- Covers and carries a camera that watches the floor beside a cleaning robot, high on its left side wall.
- Datum: an M4 insert, moulded into the wall, which is rotationally moulded HDPE. A second is 188 mm forward and 186 mm lower.
- The camera's lead comes through a 24 mm hole, 78 mm forward and 20 mm below the datum.
- Camera: 76 × 22 × 22 mm, 60 g, with its glass on a 76 × 22 face. Two through holes of 3.2 mm, 56 mm apart and 15 mm behind the glass, cross its body. It must look down along the wall.
- The cover may stand out 100 mm at most, to stay inside the robot's widest point.
- It is seen by the public, knocked by passers-by and wiped with detergent.
- 300 a year.

The camera needs bosses, a window and a closed skin in one visible piece, and injection moulding gives all three. I choose ABS for its toughness and its colour right through, with 3 mm walls.

The hood stands out 51 mm. The camera hangs over the lead's hole, 11 mm off the wall, and looks down through a slot of 72 × 15 mm. Two bosses reach in from the hood's face, and self-tapping screws hold the camera on them from the wall side before the cowl goes on.

From the hood's front a fin runs down to the lower screw, so that the two screws stand far apart. Each has a post that bears on its insert. The inserts are 264 mm apart, and rotational moulding holds that only to some 0.5%, or 1.3 mm either way. Two round 4.3 mm holes would take up 0.3 mm of it, and the lower screw could miss its insert by 1 mm. So the lower hole is a slot of 4.3 × 7 mm along the line to the upper screw, in which an M4 screw has 1.5 mm either way. It has a well of 8.2 × 11 mm for the head and a post of 12.2 × 15 mm.

The tool opens away from the wall, and one slide forms the window. Inside corners between the walls have a radius of 1.5 mm, half the wall. The posts and bosses are drawn with sharp corners where they meet the skin; these need a radius of 0.5 mm in the tool, or a knock can start a crack there. The gate has a small land on the rear edge, clear of the rim that seats on the wall.

The model, in CadQuery:

```python
"""Left cowl. A faceted hood with a fin under its front; a camera looks down out of it.

The wall is z = 0, with x to the robot's rear and y up; the brief's datum lies at (-158, 40).
"""

import cadquery as cq

SIDES = (-1, 1)
BASE = (True, True, False)
COVER_WALL, POST_D, POST_FLOOR = 3, 12.2, 3
COVER_R = COVER_WALL / 2  # in the corners between a cover's walls
WINDOW_W, WINDOW_H = 72, 15
CAMERA_H = 22
CAMERA_D = 22
CAMERA_HOLES = 56
COWL_R = 2
COWL_HEAD = [(-135, 2, 0), (-135, 74, 0), (-320, 43, 0), (-330, 2, 0), (-184, 3, 49), (-180, 58, 42), (-296, 3, 49), (-280, 48, 33)]
COWL_BROW = [(-295, 4, 48), (-322, -8, 16), (-334, -15, 0), (-312, -9, 0), (-282, 5, 0), (-320, 42, 0)]
COWL_TAIL = [(-324, 30, 0), (-372, -158, 0), (-344, -168, 0), (-232, -72, 0), (-298, 0, 0), (-322, -4, 15), (-354, -157, 11), (-342, -161, 9)]
COWL_SCREWS = [(-158, 40), (-346, -146)]
LOWER_SLOT, LOWER_WELL, LOWER_POST = (7, 4.3), (11, 8.2), (15, POST_D)  # length and width; the lower insert strays by 1.3 either way
COWL_CAMERA = (-236, 22)
COWL_GATE, COWL_LAND = (COWL_HEAD[0][0] + COWL_R, 38), (14, 1.5)  # the gate has an upright land on the rear edge, clear of the rim that seats; width and height

COWL_EYE = cq.Plane((COWL_CAMERA[0], COVER_WALL + 2, COWL_CAMERA[1]), (1, 0, 0), (0, -1, 0))  # in the cowl's own frame
CAMERA_SEATS = [(s * CAMERA_HOLES / 2, CAMERA_H / 2, 7 - CAMERA_D) for s in SIDES]  # in the camera's own frame


def hull(corners):
    """The convex solid that spans the corners. The edges of each face are gathered under its outward normal."""
    rims = {}
    for a in corners:
        spokes = [cq.Vector(p) - cq.Vector(a) for p in corners]
        for b, edge in zip(corners, spokes):
            for spoke in spokes:
                normal = edge.cross(spoke)
                if normal.Length == 0:
                    continue
                if all(normal.dot(v) < 0 or (normal.dot(v) == 0 and normal.dot(edge.cross(v)) >= 0) for v in spokes):
                    way = tuple(round(v, 6) for v in normal.normalized().toTuple())
                    rims.setdefault(way, {})[a] = b
    faces = []
    for rim in rims.values():
        loop = [next(iter(rim))]
        while len(loop) < len(rim):
            loop.append(rim[loop[-1]])
        faces.append(cq.Face.makeFromWires(cq.Wire.makePolygon([cq.Vector(p) for p in loop], close=True)))
    return cq.Solid.makeSolid(cq.Shell.makeShell(faces))


def grown(solid, r):
    """A solid grown by r all round. Its faces are put in order of size, so that later cuts come out the same each time."""
    shells = cq.Workplane(obj=solid).shell(r).shells().vals()
    faces = max(shells, key=lambda s: s.Area()).Faces()
    faces = sorted(faces, key=lambda f: (-round(f.Area()), *(round(v) for v in f.Center().toTuple())))
    return cq.Workplane(obj=cq.Solid.makeSolid(cq.Shell.makeShell(faces)))


def above_wall(body):
    return body.intersect(cq.Workplane("XY").box(900, 500, 100, centered=BASE))


def post(point, d, low, high=100):
    """Diameter d at its foot, and drafted by 0.6 degrees."""
    return cq.Workplane(obj=cq.Solid.makeCone(d / 2, d / 2 + (high - low) / 100, high - low, cq.Vector(*point, low)))


def screw_well(point, low=0, head=8.2, shank=4.3, floor=POST_FLOOR):
    hole = cq.Workplane("XY", origin=(*point, low)).circle(shank / 2).extrude(floor + 1)
    return post(point, head, low + floor).union(hole)


def at_lower_screw(size, low, high=100):
    """Length and width at its foot, along the line to the upper screw, and drafted by 0.6 degrees."""
    (u, v), (x, y) = COWL_SCREWS
    return cq.Workplane(cq.Plane((x, y, low), (u - x, v - y, 0), (0, 0, 1))).slot2D(*size).extrude(high - low, taper=-0.6)


def cored(room):
    """A cover's room, less the posts for its own screws and the bosses that its camera is screwed to."""
    room = room.cut(post(COWL_SCREWS[0], POST_D, 0)).cut(at_lower_screw(LOWER_POST, 0))
    for seat in CAMERA_SEATS:
        foot = COWL_EYE.toWorldCoords(seat)
        pilot = cq.Workplane(obj=cq.Solid.makeCone(1.25, 0.9, 35, foot))
        room = room.cut(post((foot.x, foot.y), 6.2, foot.z).cut(pilot))
    return room


def window(eye, length=60):
    return cq.Workplane(eye).slot2D(WINDOW_W, WINDOW_H).extrude(length)


def cowl_facets():
    """The hood, the brow in front of it and the fin below, each with the radius of its edges."""
    return [(hull(corners), radius) for corners, radius in ((COWL_HEAD, COWL_R), (COWL_BROW, 0.9 * COWL_R), (COWL_TAIL, 0.8 * COWL_R))]


def cowl_room(facets):
    """Each facet's room is drawn smaller and swollen, which rounds its corners."""
    rooms = []
    for block, radius in facets:
        core = cq.Workplane("XY", origin=(0, 0, -COVER_WALL)).box(900, 500, 100, centered=BASE)
        for face in block.Faces():
            way = face.normalAt()
            if way.z > 1e-6:
                side = cq.Plane(face.Center() + way * (radius - COVER_WALL - COVER_R), normal=way)
                core = core.cut(cq.Workplane(side).rect(3000, 3000).extrude(1500))
        rooms.append(above_wall(grown(core.solids().val(), COVER_R)))
    head, brow, tail = rooms
    return cored(head.union(brow).union(tail))


facets = cowl_facets()
head, brow, tail = [grown(block, radius) for block, radius in facets]
gate = cq.Workplane("XY", origin=(COWL_GATE[0] - COWL_R, COWL_GATE[1], 0)).box(COWL_R, *COWL_LAND, centered=(False, True, False))

cowl = (
    above_wall(head.union(brow).union(tail))
    .union(gate)
    .cut(cowl_room(facets))
    .cut(screw_well(COWL_SCREWS[0]))
    .cut(at_lower_screw(LOWER_WELL, POST_FLOOR))
    .cut(at_lower_screw(LOWER_SLOT, 0, POST_FLOOR + 1))
    .cut(window(COWL_EYE, 10))
)

result = cowl
```
